Job: close the input end of a worm gearbox, hold the worm's bearing in, and give the drive module a standard face. Datum is the housing's end face, z outward.

The housing has a 62 mm bore and four M6 threads on a 74 mm circle. In that bore, at z = -10, lies the outer ring of a 62 mm angular contact bearing, about 52 mm inside, which pushes outward with up to 8 kN. The worm's 30 mm journal turns in the middle as far as z = 21.5 and needs a 30 x 55 x 7 oil seal.

The drive module meets us at z = 26.5 with an IEC 80 B14 face: 120 mm across, 80 mm spigot 3 mm long, four M6 threads on 100 mm, 45 degrees from the other four. Allow for 12 kg hanging 170 mm beyond it. Hosed down; 20,000 a year.

Thrust decides the inner end. A nose of 61.96 mm reaches to z = -10 and pushes only on the bearing's outer ring. An O-ring groove 2 mm deep seals it in the housing. At that groove about 560 mm² is left, so 8 kN gives 14 MPa, which die-cast A380 carries easily. Both sides are turned, because nose, seal seat and spigot recess must share one axis.

The recess is 80.04 mm across and 3.5 mm deep, so the 3 mm spigot never bottoms. The seal sits in a 55 mm bore from z = 12.

The four housing screws are sunk in 11 mm counterbores to z = 16.5. A 6 mm head then ends 0.5 mm under the recess floor, clear of the spigot.

The outer plate is 10.5 mm thick and stands 16 mm off the housing. Bolts for the drive module go through it from behind. They are too long for that gap, so they are put in before the flange is fitted. Two slots let a lever part the joint.

The model, in build123d:

```python
"""Input flange."""

from functools import cache
from math import atan, copysign, cos, degrees, radians, sin, sqrt
from build123d import *

def ring(circle, count, start=0):
    """Places evenly spaced on a circle of that diameter."""
    return [(circle / 2 * cos(a), circle / 2 * sin(a)) for a in (radians(start + k * 360 / count) for k in range(count))]


def stepped(start, z, steps, end, lead=None, edge=0.5):
    """Turned outline: a face from diameter start at z, chamfered steps (diameter, to z), and a face to diameter end. The first may have a lead-in (rise, length)."""
    points = [(start / 2, z)]
    for d, to in steps:
        rise = d / 2 - points[-1][0]
        c, run = lead or [edge if abs(rise) > 2 * edge else abs(rise)] * 2
        points += [(d / 2 - copysign(c, rise), z), (d / 2, z + copysign(run, to - z)), (d / 2, to)]
        z, lead = to, None
    return list(dict.fromkeys((round(r, 4), round(h, 4)) for r, h in points + [(end / 2, z)]))


STOCK, BORE_STOCK = 0.5, 0.6  # on a cast face, on a cast diameter
SLIP = 0.04
CLEAR = {3: 3.4, 4: 4.5, 5: 5.5, 6: 6.6, 8: 9}
COUNTERBORE = {5: 9.5, 6: 11}
GROOVE_DEPTH = 2
GROOVE_WIDTH = 3.15
HALF_LENGTH = 86
WORM_BORE = 62
WORM_BOSS = 73
FLANGE_SCREWS = ring(74, 4)
BACK = Plane((0, 0, 0), (1, 0, 0), (0, 0, -1))
INPUT_FACE, FLANGE_D, FLANGE_SPIGOT, FLANGE_BOLTS = 112.5, 120, 80, ring(100, 4, 45)
FLANGE_HEIGHT, FLANGE_BACK, FLANGE_SEAL, FLANGE_SEAL_AT = INPUT_FACE - HALF_LENGTH, 16, 55, 12
FLANGE_RECESS, FLANGE_HEADS, NOSE, NOSE_GROOVE, NOSE_BORE = FLANGE_HEIGHT - 3.5, 16.5, -10, -7, 52
FLANGE_REAR = stepped(NOSE_BORE - 6, NOSE, [(WORM_BORE - SLIP, 0)], WORM_BOSS + 18)
FLANGE_FRONT = stepped(FLANGE_D + 4, FLANGE_HEIGHT, [(FLANGE_SPIGOT + SLIP, FLANGE_RECESS), (FLANGE_SEAL, FLANGE_SEAL_AT)], NOSE_BORE - 2)


def lean(depth, inside=False):
    """How far a die-cast wall leans over its depth."""
    return sqrt(abs(depth)) / (5.8 if inside else 10)


def draft(depth, inside=False):
    return degrees(atan(lean(depth, inside) / abs(depth)))


def turned(outline):
    with BuildPart() as part:
        with BuildSketch(Plane.XZ):
            Polygon(*outline, align=None)
        revolve(axis=Axis.Z)
    return part.part


def rod(d, z0, z1, d1=None):
    return turned([(0, z0), (d / 2, z0), ((d1 or d) / 2, z1), (0, z1)])


def tube(bore, d, z0, z1):
    return turned([(bore / 2, z0), (d / 2, z0), (d / 2, z1), (bore / 2, z1)])


def boss(d, root, tip):
    """A cast boss, d across at its tip."""
    return rod(d, tip, root, d + 2 * lean(tip - root))


def core(d, mouth, floor):
    """A cast hole, d across at its mouth."""
    return rod(d, mouth, floor, d - 2 * lean(mouth - floor, True))


def skim(outline, way):
    """What the lathe takes off a casting, from the side way (+1 or -1)."""
    far = outline[0][1] + 3 * way
    return turned(outline + [(outline[-1][0], far), (outline[0][0], far)])


def pilot(d, depth):
    """A cored lead for a drill of that size, which keeps its boss from being a lump."""
    return core(d - 0.3, STOCK, -depth)


def at(shape, places=((0, 0),), on=Plane.XY):
    """Copies of a shape at places on a plane."""
    return [getattr(on, "location", on) * Pos(*place) * shape for place in places]


def around(shape, count, start=0):
    return [Rot(0, 0, start + k * 360 / count) * shape for k in range(count)]


def join(*features, mode=Mode.ADD):
    """Adds features, or lists of them, to the piece in hand."""
    add([one for feature in features for one in (feature if isinstance(feature, list) else [feature])], mode=mode)


def cut(*features):
    join(*features, mode=Mode.SUBTRACT)


def level(z):
    return Plane.XY.offset(z)


def up(z):
    return Pos(0, 0, z)


def drafted(sketch, z0, z1, inside=False):
    """A cast wall or pocket that has the sketch's outline at z0 and narrows toward z1."""
    with BuildPart() as part:
        extrude(up(z0) * sketch.sketch, z1 - z0, taper=draft(z1 - z0, inside))
    return part.part


def wedge(root, tip, height, shift=(0, 0)):
    """A rib or pad that tapers from one rectangle to another."""
    with BuildPart() as part:
        with BuildSketch():
            Rectangle(*root)
        with BuildSketch(level(height)), Locations(shift):
            Rectangle(*tip)
        loft(ruled=True)
    return part.part


def bent_slot(circle, width, angle):
    with BuildSketch() as slot:
        SlotArc(Edge.make_circle(circle / 2, start_angle=-angle / 2, end_angle=angle / 2), width)
    return slot


def o_ring_groove(d, z):
    return tube(d - 2 * GROOVE_DEPTH, d + 1, z, z + GROOVE_WIDTH)


def lugged(d, places, lug):
    with BuildSketch() as neck:
        Circle(d / 2)
        with Locations(*places):
            Circle(lug / 2)
        fillet([v for v in neck.vertices() if Vector(v).length < d / 2 + 0.1], 3)
    return neck


def flange_slots():
    """Slots for prying the flanges apart."""
    return around(Pos(FLANGE_D / 2, 0, FLANGE_HEIGHT + STOCK) * wedge((6, 9), (5, 8), -5), 2)


@cache
def input_flange_casting():
    top = FLANGE_HEIGHT + STOCK
    with BuildPart() as part:
        join(boss(FLANGE_D - 0.6, top, FLANGE_BACK))
        fillet(part.edges().sort_by(Axis.Z)[0], 2)
        join(BACK.location * drafted(lugged(69, FLANGE_SCREWS, 13), -FLANGE_BACK, STOCK), boss(WORM_BORE + BORE_STOCK, 0, NOSE - STOCK))
        cut(core(FLANGE_SPIGOT - BORE_STOCK, top, FLANGE_RECESS + STOCK), core(FLANGE_SEAL - BORE_STOCK, top, FLANGE_SEAL_AT + STOCK),
            core(NOSE_BORE + 0.8, FLANGE_SEAL_AT + STOCK, NOSE - STOCK), around(drafted(bent_slot(100, 7.5, 66), top, top - 6.5, True), 4),
            at(pilot(CLEAR[6], 8.5), FLANGE_BOLTS, level(FLANGE_HEIGHT)), at(core(COUNTERBORE[6] - BORE_STOCK, top, FLANGE_HEADS + STOCK), FLANGE_SCREWS),
            at(pilot(CLEAR[6], FLANGE_HEADS - 1.5), FLANGE_SCREWS, level(FLANGE_HEADS)), flange_slots())
    return part.part


with BuildPart() as part:
    add(input_flange_casting())
    cut(skim(FLANGE_REAR, -1), skim(FLANGE_FRONT, 1), o_ring_groove(WORM_BORE, NOSE_GROOVE),
        at(rod(CLEAR[6], -1, FLANGE_HEIGHT), FLANGE_SCREWS + FLANGE_BOLTS), at(rod(COUNTERBORE[6], FLANGE_HEADS, FLANGE_HEIGHT), FLANGE_SCREWS))

result = part.part
```
